Datum: the axis of a vertical M5 terminal screw, and the top of the contact bar below it.
- The part carries the screw head's force down to the bar. It also carries 80 A from the bar to a fork lug clamped under the head.
- The bar is tinned brass, 9 mm wide here, and runs along x.
- The head's underside sits 14.3 mm above the bar when no lug is fitted. Its flat bearing face is 9.1 mm in diameter.
- A steel clamp moves up and down on the screw, between bar and head. Its neck measures 8.2 mm along x, and its top rises to 12.55 mm above the bar.
- The pocket is 12.6 mm long along x.
- Force: 4.5 kN at full torque.
- Needed: 80,000 a year.

Something has to bridge the moving clamp and stand on the bar at both sides of it: a small channel, upside down. I saw it from drawn brass channel, drill it and tin it. Drawn channel has sharp inside corners, so the clamp's neck can run close to the legs without meeting a bend.

Outside it is 12 mm long, to drop into the 12.6 mm pocket. Legs and web are 1.6 mm thick. That leaves 8.8 mm inside, 0.3 mm clear of the neck at each end, and 0.15 mm above the clamp at the top of its travel.

The legs together have 2 × 1.6 × 9 = 28.8 mm². That means 156 MPa at 4.5 kN and 2.8 A/mm² at 80 A.

The web is the weak spot, with a 5.3 mm hole in its middle. The head's face reaches 4.55 mm from the axis, only 0.15 mm past the legs' inner faces. The web may settle at full torque, so this needs a test.

CAD program (build123d, mm):

```python
"""Saddle. Stands on the bar astride the cage's top, and takes the screw's head or the fork lug under it.

The origin is on the screw's axis at the saddle's top, 14.3 above the top of the bar; z points up.
"""

from build123d import *

HEAD_H = 3.4
ROOF_T = 2.2                                          # keeps a fingertip off the live screw head
LUG_GAP, SADDLE_L, SADDLE_T, SADDLE_HOLE = 2, 12, 1.6, 5.3
BAR_T = 2
TONGUE_W = 9
CAGE_T = 2
CAGE_OPEN = 8.4
CAGE_LAP = 0.05
SADDLE_Z = -ROOF_T - 0.1 - HEAD_H - LUG_GAP
CAGE_STROKE = CAGE_OPEN - 0.1
CAGE_H = CAGE_OPEN + BAR_T + 0.2
CAGE_Z = SADDLE_Z - SADDLE_T - 0.15 - CAGE_STROKE - CAGE_H - 3 * CAGE_T - CAGE_LAP
BAR_Z = CAGE_Z + CAGE_T + CAGE_OPEN + BAR_T / 2
SADDLE_H = SADDLE_Z - BAR_Z - BAR_T / 2


def rect(u0, u1, v0, v1, mode=Mode.ADD):
    return Polygon((u0, v0), (u1, v0), (u1, v1), (u0, v1), mode=mode) if (u1 - u0) * (v1 - v0) > 0 else rect(u1, u0, v0, v1, mode)


def both(size):
    return -size, size


with BuildPart() as saddle:
    with BuildSketch(Plane.XZ):
        rect(*both(SADDLE_L / 2), -SADDLE_H, 0)
        rect(*both(SADDLE_L / 2 - SADDLE_T), -SADDLE_H, -SADDLE_T, Mode.SUBTRACT)
    extrude(amount=TONGUE_W / 2, both=True)
    Hole(SADDLE_HOLE / 2)

result = saddle.part
```
